- Carries a servo motor's rotor and gives out its torque: 8.1 Nm peak, 6000 rpm.
- Datum: mounting face, z = 0, rearward positive.
- Output end, standard: 14 k6 from z −30 to 0, keyway 5 × 20 × 3 mm, M5 centre hole.
- Lip seal for 17 mm, z 1 to 6.
- Front bearing: bore 17, z 8 to 20, located both ways; inner ring 24.4 mm outside. Rear bearing: bore 12, z 128 to 138, floating.
- Rotor iron: 20 mm bore, z 36 to 106, with a key tab 4 mm wide and 1.2 mm high. It is pressed on from the rear between two 5 mm end plates.
- Encoder: 8 mm hollow shaft, its bore from z 149 to 163.5, held by a central M4 screw.
- Load: 400 N across at z −15, 100 N along.
- 20,000 a year.

Everything is round and on one axis, so I turn the shaft from C45 bar and grind the seats. C45 also lets the seal track be hardened.

The diameters fall both ways from a 23 mm collar between z 20 and 31. Its front face locates the bearing and stays inside the 24.4 mm ring; its rear face stops the first end plate. A circlip groove, 16.2 mm across, holds the bearing from the front.

The rotor seat is 20.04 mm, a press fit. Its groove, 4 mm wide and 1.4 mm deep, runs out over the 17 mm neck behind, so the tabs can enter from the rear. The neck ends in the 12 mm bearing seat, then a 10 mm tail and a 7.98 mm stub with an M4 thread.

At the keyway's inner end, about an 11 mm round, 400 N × 7.8 mm bends with 24 MPa and 8.1 Nm twists with 31 MPa.

The keyway's cut runs out to 8 mm from the axis. The shaft end's radius is 7.0025 mm, so a cut that stopped at the nominal 7 mm would leave a skin 0.0025 mm thick and 0.4 mm wide over the keyway.

The model, in CadQuery:

```python
"""Shaft."""

import math
import cadquery as cq

FRONT_BEARING, FRONT_BEARING_AT = (17, 40, 12, 24.4), 8
REAR_BEARING, REAR_BEARING_AT = (12, 32, 10, 18.4), 128
BEARING_FIT = 0.005  # shaft seats k5
CLIP_GROOVE, CLIP_T, CLIP_PLAY = 16.2, 1, 0.1  # DIN 471 17 x 1
KEEPER_AT = FRONT_BEARING_AT + FRONT_BEARING[2]
STACK_AT = 36
STACK_L = 70
CORE_BORE = 20
PRESS_FIT = 0.04
TAB_W = 4
TAB_SLOT_DEPTH = 1.4
END_PLATE_T = 5
SHAFT_D, SHAFT_L, SHAFT_FIT = 14, 30, 0.005
KEY_W = 5
KEY_L = 20
KEY_DEPTH = 3
KEY_END = 2.8
CENTRE_MOUTH, CENTRE_THREAD, CENTRE_DRILLED = 8.1, 12.5, 17
COLLAR_D, COLLAR_END = 23, STACK_AT - END_PLATE_T
ROTOR_END = STACK_AT + STACK_L + END_PLATE_T
SEAT_END = ROTOR_END + 4
NECK_D, TAIL_D, STUB_D, STUB_PLAY, STUB_AT, STUB_END = 17, 10, 8, 0.02, 149, 163
STUB_MOUTH, STUB_THREAD, STUB_DRILLED = 5, 9, 11.5


def slope(length, angle):
    return length * math.tan(math.radians(angle))


def turned(points):
    """A half section (radius, z) revolved about z."""
    return cq.Workplane("XZ").polyline(points).close().revolve(360, (0, 0), (0, 1))


def tapped_hole(size, mouth, thread, drilled, point=140):
    """A blind tapped hole with a 60 degree countersink that goes down from z = 0."""
    core = (size - PITCH[size]) / 2
    tip = slope(core, 90 - point / 2)
    sink = slope((mouth - size) / 2, 60)
    return turned([(0, 0), (mouth / 2, 0), (size / 2, -sink), (size / 2, -thread), (core, -thread), (core, -drilled), (0, -drilled - tip)])


PITCH = {2.5: 0.45, 3: 0.5, 4: 0.7, 5: 0.8}


def corner_ring(radius, z):
    """Selects the round edge at z, without the larger ones around it."""
    r = radius + 0.1
    return cq.selectors.BoxSelector((-r, -r, z - 0.1), (r, r, z + 0.1), boundingbox=True)


END_R, SEAT_R, STUB_R = (SHAFT_D + SHAFT_FIT) / 2, (CORE_BORE + PRESS_FIT) / 2, (STUB_D - STUB_PLAY) / 2
FRONT_R, REAR_R = (FRONT_BEARING[0] + BEARING_FIT) / 2, (REAR_BEARING[0] + BEARING_FIT) / 2
SHAFT_FRONT = [(END_R - 1, -SHAFT_L), (END_R, -SHAFT_L + 1), (END_R, 0), (FRONT_R - 0.4, 0), (FRONT_R, 1),
               (FRONT_R, KEEPER_AT), (COLLAR_D / 2 - 0.5, KEEPER_AT), (COLLAR_D / 2, KEEPER_AT + 0.5), (COLLAR_D / 2, COLLAR_END)]
TAIL_AT = REAR_BEARING_AT + REAR_BEARING[2] + 1
SHAFT_REAR = [(STUB_R - 0.5, STUB_END), (STUB_R, STUB_END - 0.5), (STUB_R, STUB_AT), (TAIL_D / 2, STUB_AT), (TAIL_D / 2, TAIL_AT + 1.5),
              (REAR_R, TAIL_AT - 0.5), (REAR_R, REAR_BEARING_AT), (NECK_D / 2 - 0.5, REAR_BEARING_AT), (NECK_D / 2, REAR_BEARING_AT - 0.5),
              (NECK_D / 2, SEAT_END), (SEAT_R - 0.4, SEAT_END), (SEAT_R, SEAT_END - 1), (SEAT_R, COLLAR_END)]
CLIP_AT = FRONT_BEARING_AT - CLIP_T
TAB_SLOT_FROM = STACK_AT - TAB_W / 2

shaft = (
    turned([(0, -SHAFT_L), *SHAFT_FRONT, *SHAFT_REAR[::-1], (0, STUB_END)])
    .edges(corner_ring(END_R, 0)).fillet(0.6)
    .edges(corner_ring(NECK_D / 2, SEAT_END)).fillet(0.6)
)

clip_groove = (
    cq.Workplane("XY", origin=(0, 0, CLIP_AT - CLIP_PLAY))
    .circle(FRONT_R + 1)
    .circle(CLIP_GROOVE / 2)
    .extrude(CLIP_T + CLIP_PLAY)
)

keyway = (
    cq.Workplane("ZX", origin=(0, SHAFT_D / 2 - KEY_DEPTH, 0))
    .center(-SHAFT_L + KEY_END + KEY_L / 2, 0)
    .slot2D(KEY_L, KEY_W)
    .extrude(KEY_DEPTH + 1)  # the shaft end is a little over its nominal size
)

# keyway for the laminations' tabs
tab_slot = (
    cq.Workplane("ZX", origin=(0, CORE_BORE / 2 - TAB_SLOT_DEPTH, 0))
    .center((TAB_SLOT_FROM + SEAT_END + TAB_W) / 2, 0)
    .slot2D(SEAT_END + TAB_W - TAB_SLOT_FROM, TAB_W)
    .extrude(TAB_SLOT_DEPTH + 1)
)

centre = (
    tapped_hole(5, CENTRE_MOUTH, CENTRE_THREAD, CENTRE_DRILLED)
    .rotate((0, 0, 0), (1, 0, 0), 180)
    .translate((0, 0, -SHAFT_L))
)
stub_hole = tapped_hole(4, STUB_MOUTH, STUB_THREAD, STUB_DRILLED).translate((0, 0, STUB_END))

result = shaft.cut(clip_groove).cut(keyway).cut(tab_slot).cut(centre).cut(stub_hole)
```
